The last piece of a car's steering shaft clamps onto the steering gear. Zero is the joint cross's centre; z runs toward the gear.

- Gear shaft: 11/16 inch, 36-tooth serration, tip at z = 22.5. Its groove for an M8 screw is centred at z = 31.5, 11 mm off the axis along x.
- The screw is 30 mm long under its head, with a 2 mm spring washer, tightened to 25 N m.
- Needle cups, 15.05 x 8 mm, lie on y with outer ends at ±19.5 mm. Each carries 3.9 kN. A one-piece cross, 36 mm over its journals, is fitted before them.
- The opposing fork is 42 mm wide, reaches z = 10.5 and must swing 35 degrees any way.
- Torque at the gear is 115 N m, and double without fracture.
- Road salt. 20,000 a year.

Fork and clamp are one forging in normalised 42CrMo4. Its arms reach wide round the cross, then crank inward to a 27 mm barrel, which leaves the opposing fork room to swing.

The bore is broached with 36 teeth, 17.5 mm at the roots, behind a countersink that guides the gear shaft in. A 6 mm slit opens one side. The screw passes freely through one lug, crosses the groove and finds 9.6 mm of thread in the other, so no nut is needed. A 14 mm spot face seats the washer.

Where torque bears, the eyes run from 12.5 to 20.5 mm off the axis and back the loaded needles. Only their tips are bevelled, to let the cross tilt in. The fork is left normalised, since a hardened rim would crack under the staking tool. The eyes are bored in line to 15 mm for a press fit, and metal staked from the rim holds each cup.

CAD program (CadQuery, mm):

```python
"""Pinch yoke."""

from math import acos, cos, radians, sin, tan
import cadquery as cq

M8 = 8
M8_CLEAR = 8.5
DRAFT, FORK_DRAFT = 5, 4
SLOPE = tan(radians(DRAFT))
FORK_IN, FORK_T, EYE_R = 12, 9, 10.5  # on the sides that carry torque, the eyes reach in over the needles' whole track
FORK_OUT = FORK_IN + FORK_T
RELIEF_Z, RELIEF = 3, 40  # the eyes' unloaded tips are bevelled inside, so that the cross tilts in
BEYOND = EYE_R + 1
TIP_IN = FORK_IN + (BEYOND - RELIEF_Z) * tan(radians(RELIEF))
EYE_BORE = 15
CUP_END = 19.5
STAKES, STAKE_W, STAKE_REACH, STAKE_T, STAKE_PIT = 4, 2.5, 0.8, 0.5, 0.6
KNEE_Z, CROTCH_Z, NECK_Z, PINCH_L, HEEL_Z = 12, 20.5, 27.5, 40.5, 37.5
CRANK_Z, CROTCH_Y, ARM_W = 12.5, 6, 25  # the arms thicken inward at the crank, and widen to the barrel
BARREL_D, JAW_TIP, JAW_R, FORK_ROUND, JAW_ROUND = 27, 20.5, 6.5, 1.5, 2
PINCH_X, PINCH_Z, PINCH_SLIT, SPOT_D, SPOT_Y = 11, 31.5, 6, 14, 11.5
SPLINE_ROOT, SPLINE_TIP, SPLINE_TEETH = 17.5, 16.4, 36  # a close slide on a gear shaft with the 11/16 inch 36-tooth serration
MOUTH_Z = 37.3  # where the countersink meets the teeth's tips


def outline(plane, *points):
    """A polygon; a point's third number is the radius of its corner."""
    face = cq.Face.makeFromWires(cq.Wire.makePolygon([cq.Vector(*p[:2]) for p in points], close=True))
    for x, y, radius in (p for p in points if len(p) == 3):
        corner = min(face.Vertices(), key=lambda v: (v.Center() - cq.Vector(x, y)).Length)
        face = face.fillet2D(radius, [corner])
    wire = face.outerWire().moved(cq.Plane.named(plane).location)
    return cq.Workplane(plane).newObject([wire]).toPending()


def mirrored(plane, *half):
    """An outline whose other half is mirrored in x."""
    return outline(plane, *half, *[(-x, *rest) for x, *rest in reversed(half) if x])


def two_ears(plane, waist, ear, reach):
    """A waist and two ears on x, joined by tangents."""
    lean = acos((waist - ear) / reach)
    a, b = (waist * cos(lean), waist * sin(lean)), (reach + ear * cos(lean), ear * sin(lean))
    return (
        cq.Workplane(plane)
        .moveTo(*a)
        .lineTo(*b)
        .threePointArc((reach + ear, 0), (b[0], -b[1]))
        .lineTo(a[0], -a[1])
        .threePointArc((0, -waist), (-a[0], -a[1]))
        .lineTo(-b[0], -b[1])
        .threePointArc((-reach - ear, 0), (-b[0], b[1]))
        .lineTo(-a[0], a[1])
        .threePointArc((0, waist), a)
        .close()
    )


def staked(fork):
    """Stakes round each cup bore: a pit in the face, and its metal pushed over the cup."""
    for out in (1, -1):
        seat = cq.Plane((0, out * CUP_END, 0), (0, 0, 1), (0, out, 0))
        pits = (
            cq.Workplane(seat)
            .workplane(offset=STAKE_T)
            .polarArray(EYE_BORE / 2, 0, 360, STAKES)
            .rect(2 * STAKE_PIT, STAKE_W)
            .extrude(FORK_T)
        )
        stakes = (
            cq.Workplane(seat)
            .polarArray(EYE_BORE / 2, 0, 360, STAKES)
            .rect(2 * STAKE_REACH, STAKE_W)
            .extrude(STAKE_T)
        )
        fork = fork.cut(pits).union(stakes)
    return fork


def pinch_forging():
    """The pinch yoke as forged; the dies part at x = 0, and the origin is the middle of the cross."""
    r, tip, start = BARREL_D / 2, JAW_TIP, CROTCH_Z + 1.5

    depth = ARM_W / 2 + 0.5
    root = mirrored("YZ", (r - 2, NECK_Z, 6), (FORK_OUT, KNEE_Z, 14), (FORK_OUT, -BEYOND), (TIP_IN, -BEYOND), (FORK_IN, -RELIEF_Z),
                    (FORK_IN, CRANK_Z, 8), (CROTCH_Y, CROTCH_Z, 6)).val()
    end = root.offset2D(-depth * tan(radians(FORK_DRAFT)), "intersection")[0].translate(cq.Vector(depth, 0, 0))
    side = cq.Plane((0, 0, NECK_Z + 1), (0, 0, 1), (0, 1, 0))
    fork = (
        cq.Workplane(obj=cq.Solid.makeLoft([root, end]))
        .intersect(two_ears(side, ARM_W / 2, EYE_R, NECK_Z + 1).extrude(FORK_OUT + 1, both=True))
        .faces(">X")
        .edges()
        .filter(lambda e: e.Center().z > 0)
        .fillet(FORK_ROUND)
        .mirror("YZ", union=True)
    )

    x, y = r * sin(radians(DRAFT)), r * cos(radians(DRAFT))
    jaw_y = y - (tip + 1 - x) * SLOPE
    profile = outline("XZ", (0, start, 10), (tip, start + tip * SLOPE, JAW_R), (tip, PINCH_L - tip * SLOPE, JAW_R), (-2, PINCH_L, 10),
                      (-r - 1, HEEL_Z), (-r - 1, start + (r + 1) * SLOPE))
    clamp = (
        cq.Workplane("XY")
        .moveTo(x, -y)
        .lineTo(tip + 1, -jaw_y)
        .lineTo(tip + 1, jaw_y)
        .lineTo(x, y)
        .threePointArc((-r, 0), (x, -y))
        .close()
        .extrude(PINCH_L + 1)
        .intersect(profile.extrude(r + 1, both=True))
        .edges("not (|Y or |Z)")
        .fillet(JAW_ROUND)
    )
    return fork.union(clamp)


def serration():
    """Right-angled teeth with flat tips and roots."""
    pitch = radians(360 / SPLINE_TEETH)
    tooth = [(SPLINE_ROOT, -0.44), (SPLINE_TIP, -0.06), (SPLINE_TIP, 0.06), (SPLINE_ROOT, 0.44)]
    points = [(d / 2 * cos((k + share) * pitch), d / 2 * sin((k + share) * pitch)) for k in range(SPLINE_TEETH) for d, share in tooth]
    return cq.Workplane("XY").polyline(points).close()


as_set = True

mouth = (
    cq.Workplane("XZ")
    .polyline([(0, MOUTH_Z - SPLINE_TIP / 2), (SPLINE_TIP / 2 + 4, MOUTH_Z + 4), (0, MOUTH_Z + 4)])
    .close()
    .revolve(360, (0, 0, 0), (0, 1, 0))
)
slit = cq.Workplane("XY").box(JAW_TIP + 1, PINCH_SLIT, PINCH_L + 2, centered=(False, True, False))
eye_bore = cq.Workplane("XZ").circle(EYE_BORE / 2).extrude(FORK_OUT + 1, both=True)

pinch = cq.Workplane("XZ", origin=(PINCH_X, 0, PINCH_Z))
thread = pinch.circle(M8 / 2).extrude(FORK_OUT, both=True)
clearance = cq.Workplane("XZ", origin=(PINCH_X, 0, PINCH_Z)).circle(M8_CLEAR / 2).extrude(BARREL_D)
spot = cq.Workplane("XZ", origin=(PINCH_X, -SPOT_Y, PINCH_Z)).circle(SPOT_D / 2).extrude(FORK_OUT)

yoke = (
    pinch_forging()
    .cut(serration().extrude(PINCH_L + 2))
    .cut(mouth)
    .cut(slit)
    .cut(eye_bore)
    .cut(thread)
    .cut(clearance)
    .cut(spot)
)

result = staked(yoke) if as_set else yoke
```
